Two sensor leads of 2 mm pass through a robot's elbow, and this tube must keep them off the rotor, which spins round it at 3,000 rpm, and carry the elbow's angle to a magnetic encoder at the rear. From the front stop in the output flange, positions running rearward, the tube is bonded in a 21 mm seat from 0 to 6 mm; the rotor's bore is 22.5 mm from 7 to 22 mm and 23.5 mm beyond; the encoder ring, 21 mm bore and 2.5 mm thick, sits with its front at 73.4 mm and needs room for setting; and a 20 × 27 × 4 mm ball bearing lies at 83 to 87 mm, in the joint's cap, whose boss ends at 88.5 mm. It carries no load beyond its own guidance, and two are needed a year.

The rear bearing sets the bore. With 18.4 mm inside, 0.8 mm of wall is left at its 19.99 mm seat, and the two leads have plenty of room.

Between the ends the tube is 22 mm outside. That leaves 0.25 mm to the rotor's narrow neck, which then works as a gap seal. Both ends step down to 20.96 mm for the flange and the encoder ring. The ring's shoulder stands at 72.2 mm, 1.2 mm ahead of its place, so the ring can be slid to its gap before it is fixed.

The last shoulder stands 0.5 mm before the bearing. The tube can slide in it as lengths vary, yet the bearing can't creep out of its seat. The whole is 88.5 mm long. I turn it from 304 tube: stiff at a thin wall, free of rust, and nearly non-magnetic beside the encoder.

CAD program (CadQuery, mm):

```python
"""Elbow cable tube. Its front end, on the flange's front stop, lies at z = 14; the brief's positions run from there toward -z."""

import cadquery as cq

SLIP = 0.04
SNUG = 0.01
BRAKE_L = 11
MOUNT_T = 4
READER_T = 1.6
TRACK_GAP = 0.8
TRACK_SETTING = 1.2
WAY_BORE = 18.4
WAY_D = 22
WAY_SEAT_D = 21
TAIL_BORE = 20
TAIL_FLOAT = 0.5  # between the rear ball bearing and the tube's shoulder, which keeps it in its seat
BOARD_BACK = 26
PAD_T = 1
CAP_T = 3.5
ELBOW_BOSS = 2

spline_z = 7
flange_z = 14  # output flange
shield_z = -42  # rear face of the end shield

board_z = shield_z - BOARD_BACK
cap_z = board_z - PAD_T
reader_z = shield_z - BRAKE_L - MOUNT_T - READER_T
boss_z = -CAP_T - ELBOW_BOSS  # End of the boss on a joint's cap, from the cap's inner face.

# Seats for the output flange, for the encoder ring, with room to set it, and for the rear bearing,
# in which the tube slides and which its shoulder keeps in its seat.
seat_d, tail_d, front_z = WAY_SEAT_D - SLIP, TAIL_BORE - SNUG, spline_z + 0.5
track_z, tail_z, end_z = reader_z - TRACK_GAP + TRACK_SETTING, cap_z + TAIL_FLOAT, cap_z + boss_z

tube = (
    cq.Workplane("XZ")
    .polyline([
        (WAY_BORE / 2, flange_z),
        (seat_d / 2, flange_z),
        (seat_d / 2, front_z),
        (WAY_D / 2, front_z),
        (WAY_D / 2, track_z),
        (seat_d / 2, track_z),
        (seat_d / 2, tail_z),
        (tail_d / 2, tail_z),
        (tail_d / 2, end_z),
        (WAY_BORE / 2, end_z),
    ])
    .close()
    .revolve(360, (0, 0), (0, 1))
)

# rear bearing's shoulder
tube = tube.faces("|Z").faces(">Z[1]").edges(cq.selectors.RadiusNthSelector(1)).chamfer(0.2)

# front end, bore and seat
tube = tube.faces(">Z").edges(cq.selectors.RadiusNthSelector(0)).chamfer(0.2)
tube = tube.faces(">Z").edges(cq.selectors.RadiusNthSelector(1)).chamfer(0.3)

# rear end
result = tube.faces("<Z").edges().chamfer(0.3)
```
